- Protects the back of a 54 kg robot that reverses into a wall at 4 km/h: 33 J, with no more than about 1,400 N passed on to the chassis.
- Datum: the rear axle's centre line; x runs backward, y sideways.
- It sits between two level metal plates, 64 mm apart, that end at x 99 and y ±80.
- Five upright pillars, 8 mm in diameter, join the plates and hold it: (69, ±66), (89, ±62) and (91, 0).
- Hull end: a flat face at x 49, 94 mm wide.
- Tyres: up to x 94, with their inner faces at y ±205.
- Nothing may reach past x 150.
- Rain, dust and scuffing.
- One per robot, 100 a year.

To stop 33 J at no more than 1,400 N, the foam must crush by at least 33 / 1,400 = 24 mm. I give it 51 mm beyond the plates.

The flat nose is 174 mm wide and 64.5 mm high, but the foam's back bears on less: the hull's 94 mm and 12 mm of pillars on each side of it, 118 mm in all and 64 mm high. So the back crushes first. I need a foam that yields near 0.15 MPa: its back then carries 0.15 × 118 × 64 = 1,130 N, while the nose would need 0.15 × 174 × 64.5 = 1,680 N.

Until the foam meets the hull, 11 mm on, only 32 mm of pillars bear: 0.15 × 32 × 64 = 310 N, which takes up 3 J. The other 30 J need 30 / 1,130 = 27 mm. That makes 38 mm of the 51 mm, so it doesn't bottom out. The grade is to be proved by a crush test, with the foam backed by the same pillars and hull face.

At 100 a year, I mill the outline from sheet, with no mould. The block starts 11 mm behind the hull's face, widens to 254 mm past the plates to cover their corners, and steps in at the nose.

It is 0.5 mm thicker than the gap, so the plates grip it. The five holes are 8.5 mm and slip over the pillars. The pillars' narrow faces will dent the foam first, and it may then slide forward until it rests on the hull.

CAD program (CadQuery, mm):

```python
"""Rear bumper. X runs backward from the robot's middle, so the rear axle is at x 285; Z runs up from the foam's underside."""

import cadquery as cq

LENGTH = 870
FOAM_H = 64.5
FOAM_BACK = 345
PILLARS = [(354, 66), (354, -66), (374, 62), (374, -62), (376, 0)]


def across(half):
    """Closes a list of corners about the X axis."""
    return [*half, *[(x, -y, r) for x, y, r in reversed(half) if y]]


NOSE = LENGTH / 2
REAR_FOAM = across([(FOAM_BACK, 80, 1), (380, 127, 3), (425, 127, 2), (425, 97, 10), (NOSE, 87, 3)])
FOAM_HOLE_D = 8.5
outline = REAR_FOAM

foam = cq.Workplane("XY").polyline([(x, y) for x, y, r in outline]).close().extrude(FOAM_H)
for x, y, r in outline:
    foam = foam.edges(cq.selectors.NearestToPointSelector((x, y, FOAM_H / 2))).fillet(r)

foam = (
    foam.faces(">Z")
    .workplane(origin=(0, 0, 0))
    .pushPoints(PILLARS)
    .hole(FOAM_HOLE_D)
)

result = foam
```
